One eyepiece tube of a microscope stands on this part, which closes a prism housing against dust and light. From the housing's pivot axis, on its rim plane, the rim is a circle of 27.7 mm radius about (3.2, 9.6), cut by a flat 14.3 mm to the left of the pivot and turned 8 degrees clockwise, with its lower corner rounded to 14 mm and its upper to 19.5 mm. The housing's wall lies inside this line and is 2.2 mm thick. M2.5 threads lie at (-11, 6.5), (12.5, -13.5) and (26, 18.5). The tube has an M24 x 0.75 spigot 5.5 mm long under a 33.6 mm shoulder, with a 1.5 mm relief and then 4 mm of thread, its axis at (6.0, 18.9); a prism's ridge stands 4.6 mm below the rim. Hand and camera load the tube with 0.3 N m, and 10,000 a year are needed.

An odd outline with a thickened thread is quick to cast and slow to mill, so at 10,000 a year this is an A380 die casting. Only the tube's hole is machined, and the inner side is painted black.

The plate is 2.5 mm thick and follows the housing's rim, with sides that lean in 2 degrees for the die and a rounded top edge. A plate of that thickness would hold only 1 mm of the tube's 4 mm of thread. A boss 28 mm across and 3 mm deep on the underside brings the threaded hole to the spigot's full 5.5 mm, with 2 mm of metal around it. The boss still passes 1.6 mm above the prism's ridge, and about 0.4 mm inside the housing's wall, of which the cover's shift on its screws can take 0.2 mm.

The tube's shoulder rests on the flat top, so nearly all of its 33.6 mm width takes the 0.3 N m and squares the tube; at one side it overhangs the rounded edge by about 1 mm. Three 2.9 mm holes let the cover shift slightly on its screws.

CAD program (build123d, mm):

```python
"""Right cover."""

from build123d import *

DOWN = (Align.CENTER, Align.CENTER, Align.MAX)
CLEAR = {2: 2.4, 2.5: 2.9, 3: 3.4, 4: 4.5}
HOUSING = [(0.5, (4, 9.8), 25.9, 12.6, 14, 13, 19.5), (48, (3.2, 9.6), 27.7, 14.3, 8, 14, 19.5)]
COVER_T = 2.5
COVER_BOSS = (28, 3)
COVER_Z = HOUSING[1][0]
COVER_SCREWS = [(-11, 6.5), (12.5, -13.5), (26, 18.5)]
PORRO_STEP = (13.3, 14.7)
PORRO_TURN = 24.5
TUBE_AT = tuple(Vector(PORRO_STEP).rotate(Axis.Z, PORRO_TURN))[:2]
TUBE_M = 24


def through(places, d, depth):
    with Locations(*places):
        Cylinder(d / 2, depth, align=DOWN, mode=Mode.SUBTRACT)


def above(points, z):
    return [Pos(x, y, z) for x, y in points]


def housing_section(z, inset=0):
    (z0, *low), (z1, *high) = HOUSING
    centre, radius, flat, slant, *corners = [a + (b - a) * ((z - z0) / (z1 - z0)) for a, b in zip((Vector(low[0]), *low[1:]), (Vector(high[0]), *high[1:]))]
    with BuildSketch() as section:
        with Locations(centre):
            add(Rot(0, 0, 180) * Face(Wire.make_circle(radius - inset)))
        with Locations(Rot(0, 0, -slant) * Pos(inset - flat, 0)):
            Rectangle(radius, 4 * radius, align=(Align.MAX, Align.CENTER), mode=Mode.SUBTRACT)
        for end, corner in zip((0, -1), corners):
            fillet(section.vertices().sort_by(Axis.Y)[end], corner - inset)
    return Pos(0, 0, z) * section.sketch


def handed(part, side):
    return part if side > 0 else part.mirror(Plane.YZ)


side = 1
cast = False

with BuildPart() as cover:
    extrude(Pos(0, 0, -COVER_Z) * housing_section(COVER_Z), COVER_T, dir=(0, 0, 1), taper=2)
    fillet(cover.edges().group_by(Axis.Z)[-1], 0.7)
    with Locations(TUBE_AT):
        Cone(COVER_BOSS[0] / 2 - 0.2, COVER_BOSS[0] / 2, COVER_BOSS[1], align=DOWN)
    with Locations((*TUBE_AT, COVER_T)):
        Cone(TUBE_M / 2 - 0.7, TUBE_M / 2 - 1, COVER_T + COVER_BOSS[1], align=DOWN, mode=Mode.SUBTRACT)
    through(above(COVER_SCREWS, COVER_T), CLEAR[2.5], COVER_T)
    if not cast:
        through(above([TUBE_AT], COVER_T), TUBE_M, COVER_T + COVER_BOSS[1])

result = handed(cover.part, side)
```
